A pallet truck's hand tiller tilts about one level pin, and we need that pin. The arm is a steel channel 48 mm wide outside, with 4 mm sides, both reamed to 16.00 mm. Between the sides stand two fixed cheeks with sintered bronze bushes of 16 mm bore, each 16 mm long, the first starting 5 mm from the arm's outer face.

The pin must turn with the arm and run in the bushes, never the other way round. Somebody leaning on the grips against the end stop puts about 3 kN on it. It goes in from one side. On the far side another part stands out from the arm, 13 mm below the axis, so keep whatever holds the pin within that radius. Indoor use, tilted many times a day, one per truck, 100 a year.

The pin has to grip the arm and still slide through two bushes, so the tight part is short. Under the head, a seat of 16.03 mm presses into the first side and ends with that side's 4 mm. The rest is ground to 15.95 mm, which runs freely in the bushes and slips through the far side.

A 19.2 mm head holds one end. At the other, a groove 49.7 mm from the head takes a standard 16 mm circlip, with room for a 1.5 mm shim against the arm. The circlip stays within the 13 mm radius.

Each side carries 1.5 kN about 11 mm from the middle of its bush: 16.5 N m, or 41 MPa in a 16 mm pin. So wear and fit decide, not strength. I turn it from 42CrMo4, grind seat and journal, then have it blackened and oiled, which keeps the ground sizes and is enough indoors. Zinc plate won't do here: 8 µm of zinc a side would bring the seat to about 16.05 mm, and the soft layer would rub off in the bushes. A 2 mm undercut below the head lets the wheel finish the seat.

CAD program (FreeCAD, mm):

```python
"""Tiller pin, 42CrMo4, blackened and oiled after grinding; no plating."""

import FreeCAD as App
import Part
from FreeCAD import Vector

LEAD = 0.5
STRIP_T = 4
LUG_T = 12
LUG_GAP = 24
GRIP = LUG_GAP + 2 * LUG_T
SMALL_PIN = 16
PLAY = 0.05
TIGHT = 0.03
TILLER_PIN_SEAT_L = STRIP_T  # the tiller pin's seat ends with the arm's side, short of the bush
TILLER_GROOVE = GRIP + 1.7
PIN_TAIL = 4.5
CLIP = {16: (15.2, 1), 25: (23.9, 1.2)}  # DIN 471: groove diameter, ring thickness


def pin_profile(d, grip, seat_l):
    r, seat, head, (groove, ring), end = (d - PLAY) / 2, (d + TIGHT) / 2, 0.6 * d, CLIP[d], grip + PIN_TAIL
    return [(0, -4), (head - LEAD, -4), (head, LEAD - 4), (head, 0), (r - 0.4, 0), (r - 0.4, 2), (seat, 2), (seat, seat_l), (r, seat_l + 1), (r, grip),
            (groove / 2, grip), (groove / 2, grip + 0.1 + ring), (r, grip + 0.1 + ring), (r, end - 1), (r - 1, end), (0, end)]


TILLER_PIN_PROFILE = pin_profile(SMALL_PIN, TILLER_GROOVE, TILLER_PIN_SEAT_L)


def turned(profile):
    """Revolves (radius, place along the axis) about z."""
    points = [Vector(r, 0, z) for r, z in profile]
    face = Part.Face(Part.makePolygon(points + points[:1]))
    return face.revolve(Vector(0, 0, 0), Vector(0, 0, 1), 360)


result = turned(TILLER_PIN_PROFILE)
Part.show(result)
```
